The steel hood of an engine-driven mower has a vent window that must pass cooling air and keep out fingers and twigs. The hood is 1.52 mm thick and curves to a 690 mm outside radius in the up-and-down direction only. From the window's middle, its straight lower edge lies 23 mm down and is 254 mm long; its upper edge is an arc that peaks 23 mm up. The screen sits behind the hood. Two neighbouring screens on the same inner face begin 118 mm to each side of the middle and occupy everything from 15 mm up. Rain, dust and engine vibration reach it, but no working load. One is fitted per mower, 1,000 a year.

Air and fingers settle the pattern: 4 mm holes at 6 mm pitch in staggered rows, about 40% open, with a plain rim for welding. A turret press punches them in 0.91 mm DC01 and parts the outline without a special tool. The steel takes tack welds and the hood's paint.

The screen stays flat. Over its 58 mm height the hood's curve rises only 29² / (2 × 688) = 0.6 mm, so both long edges touch and rolling would gain nothing.

At 258 mm long it laps the lower corners by 2 mm, and above and below it laps by 6 mm. A plain rectangle would run 11 mm into each neighbouring screen. The upper corners are therefore cut off, 80 mm along and 40 mm down. The slanted edges still pass about 6 mm outside the window's arc.

The part in build123d (millimetres):

```python
"""Brow mesh."""

import math
from build123d import *

MESH_T = 0.91
MESH_HOLE, MESH_PITCH = 4, 6
BROW_MESH = (258, 58)
BROW_MESH_CUT = (80, 40)


def mesh_corners(size, cut=(0, 0)):
    x, y = size[0] / 2, size[1] / 2
    return [(-x, -y), (x, -y), (x, y - cut[1]), (x - cut[0], y), (cut[0] - x, y), (-x, y - cut[1])] if cut[0] else [(-x, -y), (x, -y), (x, y), (-x, y)]


def mesh_rows(size, cut=(0, 0)):
    """The staggered rows of holes, each as (y, count), inside a plain rim."""
    rim, step = MESH_HOLE / 2 + 2, round(MESH_PITCH * math.sqrt(3) / 2, 1)
    count, rows = int((size[1] - 2 * rim) / step) + 1, []
    for k in range(count):
        y = (k - (count - 1) / 2) * step
        half = size[0] / 2 - rim - (max(0, y + rim - size[1] / 2 + cut[1]) * cut[0] / cut[1] if cut[0] else 0)
        holes = int(2 * half / MESH_PITCH) + 1
        rows.append((y, holes - (holes + k) % 2))
    return rows


size = BROW_MESH
cut = BROW_MESH_CUT

holes = [Wire.make_circle(MESH_HOLE / 2, Plane(((k - (count - 1) / 2) * MESH_PITCH, y, 0))) for y, count in mesh_rows(size, cut) for k in range(count)]
pierced = Face(Wire.make_polygon(mesh_corners(size, cut)), holes)
with BuildPart() as mesh:
    extrude(pierced, MESH_T, dir=(0, 0, 1), clean=False)

result = mesh.part
```
